This removable guard keeps curtains and sleeves off one rotor of a toy drone when pushed from outside with 2 N. Taking the rotor axis at ground level as datum and x outward, the blades sweep a radius of 67.5, between 53 and 59 high; the guard plugs into a Ø28 pod through two sockets, 7.3 to 9.5 either side of the middle and 36.9 to 40.1 high, which continue inward to 4.5 above a height of 37.7, and inside there are two walls with outer faces at ±5.1 that end in steps at x 2.8. Behind each socket a ledge at x 1.6 to 2.5, its top 36.9 high, and a deck overhead at 40.1 support whatever reaches in that far. Air inlets just below, up to 36.4, must stay open. A child fits and pulls it by hand, never upside down, and 400,000 are made each year.

A light touch needs a bar, not a cage, and mass at the end of an arm is costly. The guard is one ABS moulding: a bar 98 mm long, 2.8 x 4.4 in section, on two struts 2.4 mm wide. The struts run out 13 mm below the blades, spread by 15.8° each way, and turn up about 5.6 mm outside the tips. The bar's underside is at 64.9, well above the blades.

Two keys fill the outer part of the sockets and carry the load. Beside them two springy prongs have 0.5 mm barbs that drop behind the steps. Their 45° flanks let a pull of about 5 N free them, still to be tested. The prongs are shallower than the keys, so the guard won't enter upside down.

A tab between the struts is the finger grip. Root and tab are cored from below to a 1.2 mm skin. I expect 2 N at the bar's middle to bend the struts, but not as far as the blades' path: 1 N on each, 28.6 mm above a strut 51 mm long and 2.4 x 3 in section, tips it by 0.12 rad (ABS at 2,200 N/mm²). With the upright's own bend and play in the sockets that takes about 2.7 of the 5.6 mm. Near an end of the bar, where one strut bears most of the push, each newton takes nearly 2 mm, so 2 N takes about 4.

So the guard bears its 2 N all along the bar, with about 1.6 mm to spare near the ends. With uprights and bar 3 mm further in, about 1.4 N near an end would reach the blades, 0.6 N short of the need, and 2 N in the middle would have no margin.

The model, in CadQuery:

```python
"""Guard."""

import math
import cadquery as cq

DRAFT = 0.7  # degrees, on the bar's sides
POD_R = 14
GUARD_Z = (37, 40)
ROOT_X, ROOT_W, TAB_X, TAB_W, GUARD_GROOVE = 20.5, 21, 27.5, 7.6, 0.5
STRUT_START, STRUT_ANGLE, STRUT_W = (10, 8.2), 15.8, 2.4
KNEE_X, BAR_X, BAR_L, BAR_T, BAR_BOW, BAR_Z = 70.3, 70.6, 98, 2.8, 1.2, (64.9, 69.3)  # the uprights stand 5.6 outside the blades' tips, as 2 N near the bar's end bends them in by about 4
PRONG_Y = (5.2, 6.4)
PRONG_TIP = 0.4
PRONG_BOTTOM = 37.8
CATCH, BARB, BARB_FLANK = (2.8, 5.1), 0.5, 45  # the step on the walls inside the pod, as x and y; then the depth of the prong's barb behind it, and its flank's angle
GUARD_KEY_Y = (7.4, 9.4)
GUARD_KEY_TIP = 0.6


def level(z):
    return cq.Workplane("XY", origin=(0, 0, z))


def block(x0, x1, y0, y1, z0, z1):
    """A low block, without draft."""
    middle = ((x0 + x1) / 2, (y0 + y1) / 2, (z0 + z1) / 2)
    return cq.Workplane("XY", origin=middle).box(abs(x1 - x0), abs(y1 - y0), abs(z1 - z0))


def slant(rise, angle):
    """How far a flank at that angle runs while it rises so much."""
    return rise / math.tan(math.radians(angle))


UPRIGHT_TOP_X = BAR_X - 0.4  # the uprights' inner face, where they meet the bar
UPRIGHT_FOOT_X = KNEE_X - BAR_T + 0.3


def make_strut(way):
    """One strut's plan, widening upwards."""
    rise = BAR_Z[0] - GUARD_Z[0]
    growth = 2 * rise * math.tan(math.radians(0.55))
    return (
        cq.Workplane("XY", origin=(BAR_X / 2, 0, GUARD_Z[0]))
        .rect(BAR_X, STRUT_W)
        .workplane(offset=rise)
        .rect(BAR_X + growth, STRUT_W + growth)
        .loft()
        .rotate((0, 0, 0), (0, 0, 1), way * STRUT_ANGLE)
        .translate((STRUT_START[0], way * STRUT_START[1], 0))
    )


def make_bar():
    near, far, half = BAR_X, BAR_X + BAR_T, BAR_L / 2
    return (
        level(BAR_Z[0])
        .moveTo(far - BAR_BOW, -half)
        .threePointArc((far, 0), (far - BAR_BOW, half))
        .lineTo(near - BAR_BOW, half)
        .threePointArc((near, 0), (near - BAR_BOW, -half))
        .close()
        .extrude(BAR_Z[1] - BAR_Z[0], taper=DRAFT)
    )


def make_guard():
    low, high = GUARD_Z
    guard = (  # the struts run out and bend up
        cq.Workplane("XZ")
        .polyline([(0, low), (KNEE_X, low), (UPRIGHT_TOP_X + BAR_T - 0.2, BAR_Z[0]), (UPRIGHT_TOP_X, BAR_Z[0]), (UPRIGHT_FOOT_X, high), (0, high)])
        .close()
        .extrude(BAR_L / 2, both=True)
        .edges(cq.selectors.NearestToPointSelector((KNEE_X, 0, low)))
        .fillet(2.5)
        .edges(cq.selectors.NearestToPointSelector((UPRIGHT_FOOT_X, 0, high)))
        .fillet(1.5)
    )
    guard = guard.intersect(make_strut(-1).union(make_strut(1)))
    guard = guard.union(make_bar())

    # the root, with its finger tab
    guard = guard.union(block(STRUT_START[0], ROOT_X, -ROOT_W / 2, ROOT_W / 2, low, high))
    guard = guard.union(block(ROOT_X, TAB_X, -TAB_W / 2, TAB_W / 2, low, high))
    guard = guard.cut(level(low - 1).circle(POD_R + 0.02).extrude(high - low + 2))

    for way in (-1, 1):  # keys
        inner, outer = GUARD_KEY_Y
        points = [(POD_R, inner), (GUARD_KEY_TIP, inner), (GUARD_KEY_TIP, outer - 0.6), (GUARD_KEY_TIP + 1, outer), (POD_R, outer)]
        guard = guard.union(level(low).polyline([(x, way * y) for x, y in points]).close().extrude(high - low))

    # prongs; each presses with 1.2 N as its barb passes, and about 5 N pull the guard out
    (inner, outer), crest = PRONG_Y, CATCH[1] - BARB

    def flank(y):
        return (CATCH[0] + 0.04 + slant(y - CATCH[1], BARB_FLANK), y)

    for way in (-1, 1):
        points = [(POD_R, inner), flank(inner), flank(crest), (flank(crest)[0] - 0.3, crest), (PRONG_TIP, inner + 0.2), (PRONG_TIP, outer), (POD_R, outer)]
        guard = guard.union(level(PRONG_BOTTOM).polyline([(x, way * y) for x, y in points]).close().extrude(high - PRONG_BOTTOM))

    for way in (-1, 1):  # grooves beside the tab, and coring from below
        guard = guard.cut(block(POD_R - 2, ROOT_X, way * TAB_W / 2, way * (TAB_W / 2 + 1), high - GUARD_GROOVE, high))
        guard = guard.cut(block(POD_R + 0.6, ROOT_X - 1.2, way * (TAB_W / 2 + 1.6), way * (ROOT_W / 2 - 2.2), low, high - 1.2))
    return guard.cut(block(POD_R + 1.2, TAB_X - 1.2, 1.2 - TAB_W / 2, TAB_W / 2 - 1.2, low, high - 1.2))


result = make_guard()
```
